Two spring pins on a drone's frame hold its lift-out spray tank. Each pin needs something on the tank's back to enter.

- The tank is HDPE with a 3 mm wall. A 10 mm hole is drilled for each piece, 4 mm above the pin's axis.
- The pin is 6 mm across and stops 4.5 mm from the wall. Its post stands 13.5 mm from the wall, and the tank must pass it as it is lifted.
- The moulding and its seat let the tank sit up to 4 mm to either side, and the pin must still go in.
- The tank may rise 2 mm at most before it is held.
- If the drone lands on its back, the full 27 kg hangs on the two pins.
- The tank must not leak here.

Yearly need: 600.

A blind socket, welded on, keeps the tank tight. It has to be HDPE to weld to the tank, and a round part can be turned from rod and spin-welded. A 9.9 mm pilot, 3 mm long, finds the drilled hole and sets the position.

The socket is 18 mm across. The 6 mm pin can then move 6 mm from the centre in any direction. Lying 4 mm low, it still has √(6² − 4²) = 4.5 mm to either side, and the tank rises only 2 mm before the socket's lower edge meets the pin.

The piece stands 11 mm off the wall and passes the post with 2.5 mm to spare. The socket is 9 mm deep, so 2 mm of floor remains and the pin's tip stays 2.5 mm clear of it.

Upside down, each takes 132 N. At the rim, 11 mm out, that bends the 28 mm weld face with 0.7 MPa, which is little for HDPE. A 0.5 mm lead-in helps the pin, and the outer edge is chamfered 2 mm.

CAD program (OpenSCAD, mm):

```openscad
// Keeper. A blind socket that is spin-welded onto the tank's back, which lies under z = 0; its pilot finds a jig-drilled hole.

$fn = 96;

tank_wall = 3;
keeper = [28, 11];
keeper_hole = [18, 9];
keeper_pilot = 10;
keeper_lead = 0.5;

d = keeper[0];
height = keeper[1];
bore = keeper_hole[0];
depth = keeper_hole[1];
pilot = (keeper_pilot - 0.1) / 2;

rotate_extrude()
    polygon([
        [0, -tank_wall],
        [pilot - 0.5, -tank_wall],
        [pilot, 0.5 - tank_wall],
        [pilot, 0],
        [d / 2, 0],
        [d / 2, height - 2],
        [d / 2 - 2, height],
        [bore / 2 + keeper_lead, height],
        [bore / 2, height - keeper_lead],
        [bore / 2, height - depth],
        [0, height - depth]
    ]);
```
